Each fork of a driverless stacker needs a tip that finds its way into the pallet and shields a small optical sensor.

- The fork's top plate covers the tip. Over its last 100 mm it narrows from 185 to 90 mm; the part hangs under it, along its edge.
- The fork's side plates end 100 mm from the tip and are 38 mm deep there, top plate included.
- The pallet opening runs from 75 to 300 mm off the truck's centre line; the fork's middle is at 192.5 mm.
- Sensor: 26 mm wide, 24 high, 20 deep, looking straight out. Two M4 screws, 40 mm apart, enter from behind.
- Forks lead at up to 0.3 m/s and may touch a pallet foot.
- Two per truck, 400 a year.

A tip 90 mm wide can enter the opening more than 60 mm off line, where the full fork has only 15 mm on its tighter side. The sloping flanks then steer it in. So the nose is one band of 4.76 mm S235, laser-cut and bent twice: a flat 90 mm face and two wings that spread to 183 mm over 98 mm of length. It is welded under the top plate.

The band is 32 mm high. With the plate above, that matches the depth of the side plates behind it, and it covers the 24 mm sensor with room to spare.

The sensor looks through a 14 mm hole in the middle of the face. Two M4 threads sit 20 mm to each side of it, cut directly in the steel, so no nut or screw head stands out where the pallet touches.

The part in OpenSCAD (millimetres):

```openscad
// Fork nose.

$fn = 96;

SIDES = [-1, 1];  // right, left
T5 = 4.76;
FORK_W = 185;
NOSE_L = 100;
NOSE_HALF = 45;
NOSE_H = 32;
EAR_OUT = 7;
TIP_SENSOR = [24, 26, 20, 1];
eps = 0.01;

// The unit vector to the left of the way from a to b.
function left(a, b) = [a.y - b.y, b.x - a.x] / norm(b - a);

// The bend at p between two legs with lefts a and b, as an arc of radius r about the centre of the outside radius.
function bend(p, a, b, outside, r) =
    let (
        centre = p + (a + b) * outside / (1 + a * b),
        start = atan2(-a.y, -a.x),
        turn = acos(a * b),
        steps = ceil($fn * turn / 360)
    )
    [for (i = [0:steps]) centre + r * [cos(start + turn * i / steps), sin(start + turn * i / steps)]];

// The line that runs at a depth below the outside of the sheet.
function layer(points, outside, depth) =
    let (
        last = len(points) - 1,
        lefts = [for (k = [0:last - 1]) left(points[k], points[k + 1])]
    )
    concat(
        [points[0] + lefts[0] * depth],
        [for (k = [1:last - 1]) each bend(points[k], lefts[k - 1], lefts[k], outside, outside - depth)],
        [points[last] + lefts[last - 1] * depth]
    );

// The section of bent sheet: points run anticlockwise along its outside, r is the inside radius.
module strip(points, thick, r) {
    outer = layer(points, r + thick, 0);
    inner = layer(points, r + thick, thick);
    polygon(concat(outer, [for (i = [len(inner) - 1:-1:0]) inner[i]]));
}

module nose() {
    difference() {
        linear_extrude(NOSE_H)
            strip([
                [NOSE_L - 2.2, FORK_W / 2 - 1],
                [0, NOSE_HALF],
                [0, -NOSE_HALF],
                [NOSE_L - 2.2, 1 - FORK_W / 2]
            ], T5, 6);

        translate([-eps, 0, NOSE_H / 2])
            rotate([90, 0, 90])
                linear_extrude(T5 + 2 * eps) {
                    circle(7);  // the sensor looks through here
                    for (s = SIDES)
                        translate([s * (TIP_SENSOR[1] / 2 + EAR_OUT), 0])
                            circle(2);
                }
    }
}

nose();
```
